- Carries two guide rollers and one anti-derailment disc under the end carriage of an overhead transporter.
- Datum: rail centre line and top of the rail head. The head is 160 mm wide and 12 mm thick.
- Carriage: two 8 mm side plates, outer faces 100 mm apart, lower edges 25 mm above the head. Room along the rail is about 160 mm.
- Rollers: 52 mm diameter, 24 mm high, axes 106.5 mm each side of centre, hanging beside the head. M20 studs have eccentric collars, 24 mm diameter, 18 mm long, 1 mm off centre. They are turned to set the play, then locked by a nut above.
- Disc: 76 mm diameter on an M12 bolt, 106.5 mm out on the outer side. It overlaps the roller in height and mustn't touch it.
- Side load on a roller: 5.3 kN, about 23 mm below mid-plate.
- 40 a year, in acid mist.

The plate lies across both side plates and is welded to them, so its thickness must fit into 25 mm. I choose 20 mm. That leaves 5 mm over the rail, and it is 2 mm more than the collar's length, so the nut clamps the plate and not the collar.

S235 flat, 120 mm wide, is sawn to 270 mm. That leaves 16 mm of steel outside each roller hole. The 5.3 kN side load bends the plate with about 120 N m; through the weakest section, 82 mm wide, that is 22 MPa.

The roller holes are reamed to 24.02 mm, so the collars turn without shake. They sit 1 mm off the roller's nominal axis because of the eccentric. The disc's 13.5 mm hole lies 68 mm along the rail from the roller's axis. The two radii add up to 64 mm, so 4 mm is free with the eccentric as drawn. Turning it can bring the roller 2 mm nearer, and the M12 bolt's play in its hole and in the disc's 12.5 mm bore takes up to 1 mm more, so 1 mm stays free at worst.

The model, in CadQuery:

```python
"""Roller plate.

The origin is the plate's middle, on the rail's centre line and 15 mm above the top of the rail head.
x runs across the rail, with the outer side at -x; y runs along it, toward the carriage's nearer wheel.
"""

import cadquery as cq

CLEAR = {6: 6.6, 8: 9, 10: 11, 12: 13.5, 16: 17.5}  # ISO 273 medium
H_SIZE = 160
CROSS_THICK = 20
CROSS_REACH = 135
ROLLER_PLATE_W = 120
ROLLER_D = 52
ECCENTRIC_D = 24
ECCENTRIC = 1
ROLLER_HOLE = ECCENTRIC_D + 0.02  # H7
ROLLER_PLAY, ROLLER_Y, CLAW_Y = 0.5, 30, -38  # the play as set limits the bridge's skew; y from the plate's middle toward the wheel
ROLLER_X = H_SIZE / 2 + ROLLER_PLAY + ROLLER_D / 2
SIDES = (-1, 1)

plate = (
    cq.Workplane("XY")
    .box(2 * CROSS_REACH, ROLLER_PLATE_W, CROSS_THICK)
    .faces(">Z")
    .workplane(origin=(0, 0, 0))
    .pushPoints([(side * ROLLER_X, ROLLER_Y - ECCENTRIC) for side in SIDES])
    .hole(ROLLER_HOLE)
    .faces(">Z")
    .workplane(origin=(0, 0, 0))
    .pushPoints([(-ROLLER_X, CLAW_Y)])
    .hole(CLEAR[12])
)

result = plate
```
